This body of a servo motor encloses the wound core and joins two end brackets. Datum: motor axis and front joint face, z rearward, angles anticlockwise seen from the rear.

- Core: z 6.4 to 37.9, Ø39 with 36.8 across flats, bore 18.6. Wound, with its circuit board: z 2.1 to 43.4. Ø4.2 earth post at radius 18.2, 120°, through the rear face.
- Brackets meet it at z 0 and 45.5, on liquid sealant, with Ø26 h7 spigots 1.8 and 1.5 high.
- A Ø22 bearing ring reaches z 1.4 and needs 0.4 free behind it.
- M3 frame screws: 45 circle, 135° and 315°.
- M4 mounting screws with Ø7 heads: 46 circle, 45° and 225°, reached from behind.
- Lead outlet: z 34.5 to 45.5, foot 19.3 above the axis, open well 9.1 high.
- Winding loss 16 W cold, 23 W at 130 °C; in 40 °C air, with the front bracket bolted to its mounting plate, winding below 130 °C; 0.95 N m reaction; IP55.
- At most 48 across. 60,000 a year.

Heat decides the material: a mineral-filled polyester moulding compound (BMC) of 1 W/mK or more, transfer-moulded directly round the core so that no air gap remains. The body is 40.2 mm square at the rear and drafts 0.5° toward the front, leaving 1.4 to 1.6 mm over the core's flats.

Two corners are hollowed to 3.86 mm round the M4 axes, enough for a 3.5 mm head radius. The other two carry 3.4 mm holes for the frame screws.

A mandrel fills the 18.6 mm core bore during moulding and so centres it. Both 26.02 mm registers are then bored true to that bore. They are 1.9 and 1.6 mm deep, 0.1 mm more than the spigots, so the flat faces meet first. The front register's floor also leaves 0.5 mm behind the bearing ring. Resin rises 9.1 mm into the outlet, where it holds the outlet and seals the leads. As drawn, this misses the limit of 48 mm: the resin's top lies 19.3 + 9.1 = 28.4 mm above the axis and the underside 20.1 mm below it, 48.5 mm in all. The rubber bush that closes the well must reach 1 mm down into it; the resin then stops at 8.1 mm, and the body measures 47.5 mm.

The part in CadQuery (millimetres):

```python
"""Stator frame; z = 0 is its front face. Names that end in _AT count from the motor's mounting face, 5 mm in front of that."""

import math
import cadquery as cq

DRAFT = 0.5  # mouldings
FLANGE_T = 5
MOUNT_CIRCLE = 46
MOUNT_OFFSET = MOUNT_CIRCLE / 2 * math.cos(math.radians(45))
TIE_CIRCLE = 45  # the two long frame screws
REGISTER_D = 26  # spigots of flange and rear bracket
FRAME_AT = FLANGE_T
FRAME_LEN = 45.5
FRAME_SIDE = 40.2  # at its rear end
FRAME_CORNER = 1.4
RELIEF = 12.4  # from the axis to the walls of the two relieved corners
RELIEF_EDGE = 1.2
REGISTER_PLAY, REGISTER_EDGE = 0.02, 0.2
FRONT_REGISTER_H, REAR_REGISTER_H = 1.9, 1.6
TIE_HOLE = 3.4
TEETH = 12
TOOTH_PITCH = 360 / TEETH
SHEETS = 90
SHEET_T = 0.35
CORE_AT = 11.4
CORE_LEN = SHEETS * SHEET_T
CORE_OD, CORE_BORE = 39, 18.6
CORE_FLATS, CORE_RELIEF_R = 36.8, 5.5
TOOTH_W = 2.7
TOOTH_NECK, TOOTH_ROOT = 10.2, 16.1  # from the axis
LINER_T = 0.125
COIL_IN, COIL_OUT = TOOTH_NECK + 0.1, TOOTH_ROOT - LINER_T
COIL_GAP = 0.3  # between neighbours, for the leaves of their two liners
SADDLE_H, SADDLE_EDGE = 1.6, 0.4
INSULATOR_H = 4.3
RESIN_REACH = 2.2  # from the core's front to the resin that grips the coils' ends
INNER_WALL_H = 3
OUTER_WALL_T, OUTER_WALL_W = 1.6, 7
TERMINAL_PITCH = 2.4
TERMINAL_PROUD = 0.4
TERMINAL_R = TOOTH_ROOT + OUTER_WALL_T / 2
LINK_AT = CORE_AT + CORE_LEN + INSULATOR_H
LINK_T, LINK_ID, LINK_OD = 0.8, 20, 36.4
LINK_TAB_W, LINK_TAB_TOP, LINK_CORNER = 15.2, 23.4, 1
LINK_EAR_D = 5.4
COIL_HOLE = 0.8
LEAD_D, LEAD_PITCH, LEAD_PAD_HEIGHT = 2.3, 3.8, 21.3
LEAD_AT = LINK_AT - LEAD_D / 2  # at their pads; from there the leads lean to the middle of the outlet
EARTH_R, EARTH_ANGLE = 18.2, 120
EARTH_D = 4.2
EARTH_PROUD = 2.9
EARTH_PIN_D = 1.28
OUTLET_FOOT = 19.3  # over the axis
TOE_W = 18
PAD_LEN, PAD_W, PAD_H, PAD_DRAFT, PAD_CORNER = 11, 23.6, 2.9, 3, 0.6
OUTLET_AT = FRAME_AT + FRAME_LEN - PAD_LEN / 2
OUTLET_H = 16.4
WELL_LEN, WELL_W = 7.2, 15.8
POWER_BUSH_H = 7
POWER_BUSH_SUNK = 0.3
OUTLET_LEDGE = OUTLET_H - POWER_BUSH_H - POWER_BUSH_SUNK
BRACKET_AT = FRAME_AT + FRAME_LEN
GLUE_LINE = 0.03


def polar(radius, angle):
    return radius * math.cos(math.radians(angle)), radius * math.sin(math.radians(angle))


def slope(angle):
    return math.tan(math.radians(angle))


MOUNT_SPOTS = [polar(MOUNT_CIRCLE / 2, a) for a in (45, 225)]
TIE_SPOTS = [polar(TIE_CIRCLE / 2, a) for a in (135, 315)]
EARTH_SPOT = polar(EARTH_R, EARTH_ANGLE)
TOOTH_ANGLES = [TOOTH_PITCH * (k + 0.5) for k in range(TEETH)]
TERMINAL_SPREAD = math.degrees(math.atan2(TERMINAL_PITCH / 2, TERMINAL_R))
TERMINAL_SPOTS = [polar(math.hypot(TERMINAL_R, TERMINAL_PITCH / 2), a + side * TERMINAL_SPREAD)
                  for a in TOOTH_ANGLES for side in (-1, 1)]
LEAD_PLACES = [(k - 1.5) * LEAD_PITCH for k in range(4)]
LEAD_RISE = [(LEAD_PAD_HEIGHT - LEAD_D / 2, LEAD_AT), (OUTLET_FOOT + OUTLET_LEDGE, OUTLET_AT)]  # height and station, in the resin


def level(z):
    return cq.Workplane("XY", origin=(0, 0, z))


def rounded(width, height, radius):
    return cq.Sketch().rect(width, height).vertices().fillet(radius)


def body_outline(z, inset=0):
    """The motor's section: a square with two corners hollowed round the mounting screws."""
    half, relief = FRAME_SIDE / 2 - inset, RELIEF - inset
    corner, edge = FRAME_CORNER - inset, RELIEF_EDGE - inset
    outline = level(z).moveTo(half, corner - half)
    for way in (1, -1):
        outline = (
            outline
            .lineTo(way * half, way * (relief - edge))
            .tangentArcPoint((way * (half - edge), way * relief), relative=False)
            .lineTo(way * MOUNT_OFFSET, way * relief)
            .tangentArcPoint((way * relief, way * MOUNT_OFFSET), relative=False)
            .lineTo(way * relief, way * (half - edge))
            .tangentArcPoint((way * (relief - edge), way * half), relative=False)
            .lineTo(way * (corner - half), way * half)
            .tangentArcPoint((-way * half, way * (half - corner)), relative=False)
        )
    return outline.close().val()


def turned(*corners):
    """A half section of (diameter, z) corners, revolved about z."""
    return (
        cq.Workplane("XZ")
        .polyline([(d / 2, z) for d, z in corners])
        .close()
        .revolve(360, (0, 0, 0), (0, 1, 0))
    )


def core_outline():
    return (
        cq.Sketch()
        .circle(CORE_OD / 2)
        .rect(CORE_FLATS, CORE_FLATS, mode="i")
        .push(MOUNT_SPOTS)
        .circle(CORE_RELIEF_R, mode="s")
    )


def make_stator_coil():
    """The outside of 85 turns of 0.3 mm enamelled wire, thicker toward the yoke; z = 0 is the middle of the core."""
    width, window = TOOTH_W + 2 * LINER_T, CORE_LEN + 2 * SADDLE_H
    build = COIL_OUT * slope(TOOTH_PITCH / 2) - (COIL_GAP / math.cos(math.radians(TOOTH_PITCH / 2)) + width) / 2
    inner_build = build - (COIL_OUT - COIL_IN) * slope(TOOTH_PITCH / 2)
    outer, inner = [rounded(width + 2 * b, window + 2 * b, SADDLE_EDGE + b) for b in (build, inner_build)]
    return (
        cq.Workplane("YZ", origin=(COIL_OUT, 0, 0))
        .placeSketch(outer, inner.moved(cq.Location(cq.Vector(0, 0, COIL_IN - COIL_OUT))))
        .loft(ruled=True)
    )


def make_link():
    link = level(LINK_AT - FRAME_AT)
    return (
        link.circle(LINK_OD / 2).extrude(LINK_T)
        .union(level(LINK_AT - FRAME_AT).center(0, LINK_TAB_TOP / 2).rect(LINK_TAB_W, LINK_TAB_TOP).extrude(LINK_T))
        .union(level(LINK_AT - FRAME_AT).pushPoints([EARTH_SPOT]).circle(LINK_EAR_D / 2).extrude(LINK_T))
        .edges("|Z")
        .filter(lambda e: e.Center().y > LINK_ID / 2)
        .fillet(LINK_CORNER)
    )


EARTH_POST_AT = LINK_AT + LINK_T
EARTH_POST_H = BRACKET_AT + EARTH_PROUD - EARTH_POST_AT


def outlet_well():
    """The inside of the power outlet under its bush, in the frame's coordinates."""
    foot = cq.Plane(origin=(0, OUTLET_FOOT, OUTLET_AT - FRAME_AT), xDir=(-1, 0, 0), normal=(0, 1, 0))
    return cq.Workplane(foot).placeSketch(rounded(WELL_W, WELL_LEN, PAD_CORNER / 2)).extrude(OUTLET_LEDGE, taper=DRAFT)


def wound_core():
    """The room that the wound core, its board, leads, earth post and outlet take in the resin; z = 0 is the frame's front."""
    core = CORE_AT - FRAME_AT
    pad = OUTLET_AT - FRAME_AT - PAD_LEN / 2
    pad_top = PAD_W / 2 - PAD_H * slope(PAD_DRAFT)
    room = (
        level(pad)
        .polyline([
            (-PAD_W / 2, OUTLET_FOOT),
            (PAD_W / 2, OUTLET_FOOT),
            (pad_top, OUTLET_FOOT + PAD_H),
            (-pad_top, OUTLET_FOOT + PAD_H),
        ])
        .close()
        .extrude(PAD_LEN)
        .cut(outlet_well())
    )
    room = room.union(level(pad).center(0, OUTLET_FOOT / 2).rect(TOE_W, OUTLET_FOOT).extrude((PAD_LEN - WELL_LEN) / 2))
    room = room.union(level(core).placeSketch(core_outline()).extrude(CORE_LEN))
    # winding, insulators and terminal pins; at the front the coils' ends stand out into the resin, which leads their heat to the flange
    room = room.union(
        level(core - RESIN_REACH)
        .polygon(TEETH, 2 * TOOTH_ROOT / math.cos(math.radians(TOOTH_PITCH / 2)))
        .extrude(RESIN_REACH + CORE_LEN + INSULATOR_H)
    )
    room = room.union(
        level(core - INNER_WALL_H)
        .polygon(TEETH, 2 * COIL_IN / math.cos(math.radians(TOOTH_PITCH / 2)))
        .extrude(INNER_WALL_H)
    )
    wall = OUTER_WALL_T + LINER_T
    room = room.union(
        level(core - INSULATOR_H)
        .polarArray(COIL_OUT + wall / 2, TOOTH_PITCH / 2, 360, TEETH)
        .rect(wall, OUTER_WALL_W)
        .extrude(CORE_LEN + 2 * INSULATOR_H)
    )
    coil = make_stator_coil().translate((0, 0, core + CORE_LEN / 2))
    for angle in TOOTH_ANGLES:
        room = room.union(coil.rotate((0, 0, 0), (0, 0, 1), angle))
    # board, solder joints, earth post and leads
    room = room.union(make_link())
    room = room.union(level(EARTH_POST_AT - FRAME_AT).pushPoints(TERMINAL_SPOTS).circle(COIL_HOLE / 2).extrude(TERMINAL_PROUD))
    room = room.union(level(core + CORE_LEN).pushPoints([EARTH_SPOT]).circle(EARTH_PIN_D / 2).extrude(INSULATOR_H))
    room = room.union(level(EARTH_POST_AT - FRAME_AT).pushPoints([EARTH_SPOT]).circle(EARTH_D / 2).extrude(EARTH_POST_H))
    room = room.union(
        level(EARTH_POST_AT - FRAME_AT)
        .center(0, (OUTLET_FOOT + LINK_TAB_TOP) / 2)
        .rect(WELL_W, LINK_TAB_TOP - OUTLET_FOOT)
        .extrude(OUTLET_AT + WELL_LEN / 2 - EARTH_POST_AT)
    )
    for x in LEAD_PLACES:
        rings = [cq.Wire.makeCircle(LEAD_D / 2 + GLUE_LINE, cq.Vector(x, y, station - FRAME_AT), cq.Vector(0, 1, 0))
                 for y, station in LEAD_RISE]
        room = room.union(cq.Workplane(obj=cq.Solid.makeLoft(rings)))
    return room


def frame_moulding():
    """The resin round the wound core, before its registers are bored."""
    body = cq.Solid.makeLoft([body_outline(0, FRAME_LEN * slope(DRAFT)), body_outline(FRAME_LEN)], True)
    frame = (
        cq.Workplane(obj=body)
        .union(outlet_well())  # it rises in the outlet up to the bush, and so holds the outlet and seals and grips the leads
        .cut(wound_core())
    )
    # the mandrel fills the core's bore, and so centres it; beyond the core it widens, as the holes of the frame screws do
    for face, end in ((CORE_AT - FRAME_AT, 0), (CORE_AT + CORE_LEN - FRAME_AT, FRAME_LEN)):
        frame = frame.cut(level(face).circle(CORE_BORE / 2).extrude(end - face, taper=-DRAFT))
        frame = frame.cut(
            level(FRAME_LEN / 2).pushPoints(TIE_SPOTS).circle(TIE_HOLE / 2).extrude(end - FRAME_LEN / 2, taper=-DRAFT)
        )
    return frame


# The resin in the slots, round the coils' rear ends and between the leads' solder joints is left out
bore = REGISTER_D + REGISTER_PLAY
frame = frame_moulding()
for face, floor, lead in ((0, FRONT_REGISTER_H, REGISTER_EDGE), (FRAME_LEN, FRAME_LEN - REAR_REGISTER_H, FRAME_LEN - REGISTER_EDGE)):
    frame = frame.cut(turned((0, face), (bore + 2 * REGISTER_EDGE, face), (bore, lead), (bore, floor), (0, floor)))

result = frame
```
